Seven of these contacts carry a power tube in its octal socket and connect it. Lengths are from the underside of the base.

- Socket: 2.29 to 2.44 mm across and 10.85 to 11.35 mm long. Next to the base it may be up to 3.43 mm across.
- Base: a phenolic floor 2 mm thick, with a 2.5 mm hole countersunk at 90 degrees to 3 mm on its upper side.
- A 0.6 mm copper wire comes down from the glass above. It has to be threaded through and soldered at the lower tip.
- Load: 34 N along the pin, either way, over repeated plugging.
- Current up to 1.5 A; the contact surface must stay clean.
- 1,400,000 a year.

A wire has to pass right through, so the pin is a tube: brass C260, 2.38 mm across with a 0.25 mm wall, cut to length, tumbled and nickel-plated. At 1.4 million a year, cutting and one swaging stroke beat turning.

The stroke folds a collar 3 mm across and 0.5 mm high under the floor, swells the tube to fill the 2.5 mm hole, and cones the top into the countersink. The collar takes the push and the cone takes the pull. At 34 N the tube wall carries 20 MPa. Opening 2.38 mm to 3 mm stretches the rim by 26 %, which needs annealed brass.

The cone is also the funnel that catches the wire. The nose closes to a 0.8 mm mouth, which leaves 0.1 mm round the wire for solder. The pin reaches 11.1 mm below the base.

The model, in CadQuery:

```python
"""Pin. A tube, swaged in the base: nosed, folded to a collar under the floor, swollen in the hole, and coned into the countersink as a funnel.

z runs up from the lower tip; the underside of the base is at z = PIN_L.
"""

import cadquery as cq

PIN_D = 2.38
PIN_L = 11.1
COLLAR_D = 3
COLLAR_H = 0.5
FLOOR = 2
PIN_HOLE = 2.5
NOSE_R = 1.3  # an eyelet machine would close the nose beforehand; here the swaging stroke does
PIN_WALL, PIN_MOUTH, MOUTH_L, FUNNEL_D = 0.25, 0.8, 0.5, 3

r, neck, collar, rim, top = PIN_D / 2, PIN_HOLE / 2, COLLAR_D / 2, FUNNEL_D / 2, PIN_L + FLOOR
bore, mouth = r - PIN_WALL, PIN_MOUTH / 2
pin = (
    cq.Workplane("XZ")
    .moveTo(mouth, 0)
    .radiusArc((r, r), -NOSE_R)
    .polyline(
        [(r, PIN_L - COLLAR_H), (collar, PIN_L - COLLAR_H), (collar, PIN_L), (neck, PIN_L), (neck, top - rim + neck), (rim, top),
         (rim, top + PIN_WALL), (bore, top + PIN_WALL - rim + bore), (bore, r), (mouth, MOUTH_L)],
        includeCurrent=True,
    )
    .close()
    .revolve(360, (0, 0, 0), (0, 1, 0))
)

result = pin
```
